- Carries a quadcopter's propeller and turns it from a gear below: 7,000 rpm at most, 5.7 mN m, 0.52 N of lift.
- Heights in mm along its axis, up from the arm's mid-plane.
- Runs in two sintered bronze bushes, bore 2, outside 4, length 3, lower faces at −4.5 and 9.5.
- Gear: plastic, hub 4 across, from −10.2 to −4.8. It goes on from below after the shaft is in its bushes, and must not slip.
- Propeller: plastic, underside at 13.9. Its hub has room for a stem up to 22, inside a tube 5 across. The user takes it off from above with a small screwdriver; it must neither slip nor fly off.
- At rest the rotor's weight has to land on the upper bush.
- Dry surroundings, and blades that strike furniture.
- 200,000 a year.

At 200,000 a year, a stepped pin with a head is cold-heading work, here in C10C steel. Torsion in the thinnest part, the 1.6 mm gear seat, is 16 × 5.7 / (π × 1.6³) = 7 MPa, so the steel stays unhardened.

The journal is ground to 1.97 mm for the 2 mm bushes. Below it the knurled seat takes the gear by a press fit. The seat is thinner than the journal, so the shaft drops through both bushes from above before the gear goes on.

A 4 mm collar rests on the upper bush at 12.5 and carries the propeller at 13.9. Above it the stem is a hexagon, 2.8 mm across flats, which turns the plastic hub by its form and not by friction. An M1.6 thread, 4 mm deep, in the stem's end takes a screw that holds the propeller down against lift. The screw must have a nylon locking patch: a plain one can shake loose at 7,000 rpm or when a blade strikes, and the propeller would then fly off.

CAD program (CadQuery, mm):

```python
"""Rotor shaft. Hexagon stem and collar, a ground journal and a knurled seat for the gear."""

import math
import cadquery as cq

GEAR_Z = (-10.2, -8.6)
BUSH = (2, 4, 3)
BUSH_ZS = (-4.5, 9.5)
END_PLAY, JOURNAL_D, GEAR_SEAT_D = 0.3, 1.97, 1.6
GEAR_SHOULDER, COLLAR_Z, COLLAR_D = BUSH_ZS[0] - END_PLAY, BUSH_ZS[1] + BUSH[2], 4
STEM_AF = 2.8
STEM_TOP = 22
PROP_SCREW_D = 1.6
PROP_THREAD = 4
PROP_TAP_DRILL, PROP_DRILLED = 1.25, 5.2
PROP_BOTTOM = 13.9


def shaft_profile(journal=JOURNAL_D, stem=STEM_AF / math.sqrt(3)):
    """Radius and height, from the knurled end up."""
    seat, end = GEAR_SEAT_D / 2, GEAR_Z[0]
    return [(0, end), (seat - 0.2, end), (seat, end + 0.35), (seat, GEAR_SHOULDER), (journal / 2 - 0.05, GEAR_SHOULDER), (journal / 2, GEAR_SHOULDER + 0.15), (journal / 2, COLLAR_Z),
            (COLLAR_D / 2, COLLAR_Z), (COLLAR_D / 2, PROP_BOTTOM), (stem, PROP_BOTTOM), (stem, STEM_TOP - 0.3), (stem - 0.3, STEM_TOP), (0, STEM_TOP)]


around_stem = (
    cq.Workplane("XY", origin=(0, 0, PROP_BOTTOM))
    .circle(COLLAR_D)
    .polygon(6, 2 * STEM_AF / math.sqrt(3))
    .extrude(STEM_TOP)
)

shaft = (
    cq.Workplane("XZ")
    .polyline(shaft_profile(stem=STEM_AF / math.sqrt(3) + 0.02))
    .close()
    .revolve(360, (0, 0), (0, 1))
    .cut(around_stem)
    .faces(">Z").workplane(origin=(0, 0, STEM_TOP))
    .hole(PROP_SCREW_D, PROP_THREAD)  # M1.6
    .faces(">Z").workplane(origin=(0, 0, STEM_TOP))
    .hole(PROP_TAP_DRILL, PROP_DRILLED)
)

result = shaft
```
